This upright closes the front of an underwater vehicle's side frame, between a lower and an upper corner piece.

- The corner pieces' end faces are 130 mm apart. Each is 40 mm wide and 12 mm thick, and the outer faces must lie flush.
- A backing plate bridges each joint on the inboard side, 12 mm behind the outer face. It offers the post two M4 threads, 9 mm in from the joint and 9 mm either side of the centreline.
- When the vehicle hits a wall, up to 1,900 N can push on the post midway, straight aft in the frame's plane.
- The front edge rubs on concrete, and hands grip it.
- Fresh water, 2 to 25 °C. The vehicle should gain no weight in water from this piece.
- 24 a year, replaceable on site with hand tools.

Polypropylene is a little lighter than water, does not corrode and takes knocks, so the post is routed from 12 mm sheet. That thickness brings it flush with the corner pieces.

It is 130 mm long and keeps their full 40 mm width, because the knock bends it in that direction. As a beam resting on its ends it sees 1,900 x 130 / 4 = 62 N m. The section modulus is 12 x 40² / 6 = 3,200 mm³, so the stress is 19 MPa, against roughly 30 MPa at yield. At 30 mm wide it would be 34 MPa and take a set.

Four 4.5 mm holes match the backing plates' threads, with room for the screws to settle. The two long edges on the front side are rounded to 2 mm for hands and concrete. The others stay square, so that the ends butt fully against the corners.

The model, in FreeCAD:

```python
"""Bow post, drawn lying down: x runs up the post from its middle, and its front edge is at -y."""

import FreeCAD as App
import Part
from FreeCAD import Vector

CLEAR = {4: 4.5}
FRAME_H = 360
BAR_W, BAR_T, CORNER_R, CORNER_LEG, RIM_R = 40, 12, 70, 45, 2
POST_END = CORNER_R + CORNER_LEG
GROUP = 18  # side of each square of four screws


def corners(w, h, x=0, y=0):
    return [(x + i * w / 2, y + j * h / 2) for i in (-1, 1) for j in (-1, 1)]


def on_rim(p):
    """Whether a point of the bar lies on the frame's rim."""
    return p.y < -BAR_W / 2 + 0.01


def round_rim(part):
    edges = [e for e in part.Edges if on_rim(e.CenterOfMass) and e.BoundBox.ZLength < 0.5]
    return part.makeFillet(RIM_R, edges)


length = FRAME_H - 2 * POST_END

part = Part.makeBox(length, BAR_W, BAR_T, Vector(-length / 2, -BAR_W / 2, 0))
part = round_rim(part)
holes = [Part.makeCylinder(CLEAR[4] / 2, BAR_T + 2, Vector(u, v, -1))
         for u, v in corners(length - GROUP, GROUP)]
part = part.cut(holes)

result = part
Part.show(result)
```
